We need the hinge between the two halves of a self-balancing board, and the leads have to pass through it.

Measure from the middle of the waist. On each side an aluminium casting has a greased bore of 30.00 mm, from 1 to 56 mm out. A thrust washer, 2 mm thick and 38 mm across, lies on each casting's outer end, and a standard DIN 471 ring for 30 mm shafts, 1.5 mm thick, holds it with 0.2 mm of play. Past 65 mm the leads turn away.

A finished battery plug of 15.6 x 8.2 mm must go through, inside a protective sleeve with a 1 mm wall, and five more leads share the space.

The halves twist 25 degrees each way. Bending is 112 N m over kerbs with the feet centred, and at worst 264 N m, when an adult lands on the middle. Damp gets in. We build 100,000 a year.

Bending and the plug pull in opposite directions, so I settle the bore first. The plug measures at most 17.6 mm over its corners, and the sleeve adds 2 mm. A 24 mm bore leaves room for the other leads.

The outside is 29.94 mm, 0.06 mm under the castings' bores, so it turns freely with grease. That leaves a wall of 2.97 mm and a section modulus of 1,547 mm³. At 264 N m the stress is 170 MPa, under half of what S355 stands.

I turn it from tube stock that already has the bore. The steel stays bare, and grease protects it from the damp. The grooves are 28.6 mm across and 1.6 mm wide. They start 58.2 mm from the middle: casting, washer and 0.2 mm of play. The tube ends at 62.5 mm, which leaves 2.7 mm of steel behind each ring. Chamfers of 0.8 mm outside lead it into the castings, and 1 mm chamfers in the bore spare the sleeve.

CAD program (CadQuery, mm):

```python
"""Pivot tube."""

import cadquery as cq

TUBE_D, TUBE_BORE, TUBE_HALF, PIVOT_PLAY = 30, 24, 62.5, 0.06
PIVOT_END = 56
WASHER_T = 2
CLIP_GROOVE, CLIP_T, END_PLAY = 28.6, 1.5, 0.2  # DIN 471, 30 x 1.5


r, bore, groove = (TUBE_D - PIVOT_PLAY) / 2, TUBE_BORE / 2, PIVOT_END + WASHER_T + END_PLAY
half = [
    (r, groove),
    (CLIP_GROOVE / 2, groove),
    (CLIP_GROOVE / 2, groove + CLIP_T + 0.1),
    (r, groove + CLIP_T + 0.1),
    (r, TUBE_HALF - 0.8),
    (r - 0.8, TUBE_HALF),
    (bore + 1, TUBE_HALF),
    (bore, TUBE_HALF - 1),
]
tube = (
    cq.Workplane("XZ")
    .polyline(half + [(x, -z) for x, z in half[::-1]])
    .close()
    .revolve(360, (0, 0, 0), (0, 1, 0))
)

result = tube
```
